One thumb must free the dirt bin of a floor robot; pushing the bin in must lock it. 100,000 a year.

Your part slides upright inside the bin's rear wall, between guides 26 apart and 3.4 deep. Heights are in mm from the spring's seat. The spring, 4.4 outside and 0.45 wire, is 14 long when shut (2 N) and 11 when open (3.4 N). A fixed tongue, 8 wide, has its underside at 17 and should stop the upward stroke. The wall is 3 thick and has a thumb notch 20.8 wide, from 20 up to the rim at 38.6.

The lid's top is at 41.6, with a slot 14.6 wide. The robot's skirt ends at 42. Forward of the skirt's inner face lie the spring's axis at 1.7, the slot from 0.3 to 4.6, the guides' front lips at 3.3 and the tongue from 4.6.

A jolt pulls the bin outward with 25 N. Expect dust, and no grease.

It slides dry in dust, so I mould it in acetal: a plate 25.8 mm wide and 3 mm thick.

Its hook passes the lid's slot and ends at 43.9 mm, 1.9 mm above the skirt's edge. The rear face is upright, so a pull can't cam it down. At 14 mm wide, the hook sees only a few MPa from 25 N. In front it has a ramp of 40 degrees. The ramp begins 0.4 mm below the lid's top, so the skirt always meets the slope and presses the latch down as the bin goes in.

A lug 8 mm wide at the foot rises against the tongue and holds the latch in the bin. The thumb pad's underside stands 3 mm above the notch's floor, which ends the downward stroke.

The pad has three ribs for grip and is hollow behind, which keeps its wall near 2 mm. A 2.9 mm peg below centres the spring.

CAD program (FreeCAD, mm):

```python
"""Bin latch. A slide with a thumb pad; its hook stands behind the cover's skirt. z points rearward, y up.

y = 0 is the plate's foot, 14 above the spring's seat when shut; z = 0 is the spring's axis.
Constants that end in _Z are heights over the floor, where the spring's seat is at 30.
"""

import math
import FreeCAD as App
import Part
from FreeCAD import Vector

STEP = 3  # the deepest wall that goes without draft
DRAFT, DEEP_DRAFT = 1, 0.6
BIN_TOP_Z = 68.6
LID_T = 3
FAN_Z = 47
LATCH_Z = 44
LATCH_W = 26
LATCH_T = 3
LATCH_TRAVEL = 3
LUG_W, LUG_L = 8, 4  # the latch's lug rises against the fixed tongue, whose underside is at FAN_Z
LATCH_RISE = 2.3  # the hook's tip over the lid; its ramp begins inside the lid's slot


def patch(x0, x1, y0, y1, z, radius=0):
    """A rectangle between two x and two y."""
    if not radius:
        return Part.makePolygon([Vector(x0, y0, z), Vector(x1, y0, z), Vector(x1, y1, z), Vector(x0, y1, z), Vector(x0, y0, z)])
    xa, xb, ya, yb = x0 + radius, x1 - radius, y0 + radius, y1 - radius
    up = Vector(0, 0, 1)
    return Part.Wire([
        Part.makeLine(Vector(xa, y0, z), Vector(xb, y0, z)),
        Part.makeCircle(radius, Vector(xb, ya, z), up, 270, 360),
        Part.makeLine(Vector(x1, ya, z), Vector(x1, yb, z)),
        Part.makeCircle(radius, Vector(xb, yb, z), up, 0, 90),
        Part.makeLine(Vector(xb, y1, z), Vector(xa, y1, z)),
        Part.makeCircle(radius, Vector(xa, yb, z), up, 90, 180),
        Part.makeLine(Vector(x0, yb, z), Vector(x0, ya, z)),
        Part.makeCircle(radius, Vector(xa, ya, z), up, 180, 270),
    ])


def drafted(x0, x1, y0, y1, start, end, radius=0, draft=DRAFT):
    """The patch raised from one height to another; its sides lean in by the draft."""
    lean = abs(end - start) * math.tan(math.radians(draft))
    foot = patch(x0, x1, y0, y1, start, radius)
    head = patch(x0 + lean, x1 - lean, y0 + lean, y1 - lean, end, radius - lean if radius else 0)
    return Part.makeLoft([foot, head], True, True)


half, top, hook = LATCH_T / 2, BIN_TOP_Z - LATCH_Z - 0.3, BIN_TOP_Z + LID_T + LATCH_RISE - LATCH_Z

plate = Part.makeBox(LATCH_W - 0.2, top, LATCH_T, Vector(-LATCH_W / 2 + 0.1, 0, -half))

profile = [(half - 0.25, top - 1), (half - 0.25, hook), (half - 0.95, hook), (-half - 1.2, hook - 2.7), (-half - 1.2, top - 1)]
points = [Vector(-7, y, z) for z, y in profile]
hook_bar = Part.Face(Part.makePolygon(points + points[:1])).extrude(Vector(14, 0, 0))

thumb_pad = drafted(-9.8, 9.8, 6 + LATCH_TRAVEL, top - 1.2, half, half + 3.3, 1.5)
ribs = [Part.makeBox(16, 1.2, 0.5, Vector(-8, y - 0.6, half + 3.3)) for y in (12.5, 16.2, 20)]
latch = plate.multiFuse([hook_bar, thumb_pad] + ribs)

latch = latch.cut(drafted(-7.6, 7.6, 8.2 + LATCH_TRAVEL, top - 3.4, -half, half + 1.3, 1))

lug = drafted(-LUG_W / 2, LUG_W / 2, 0, FAN_Z - LATCH_Z, -half, -half - LUG_L, draft=DEEP_DRAFT)
spigot = Part.makeCylinder((LATCH_T - 0.1) / 2, STEP, Vector(0, 0, 0), Vector(0, -1, 0))
latch = latch.multiFuse([lug, spigot]).removeSplitter()

result = latch
Part.show(result)
```
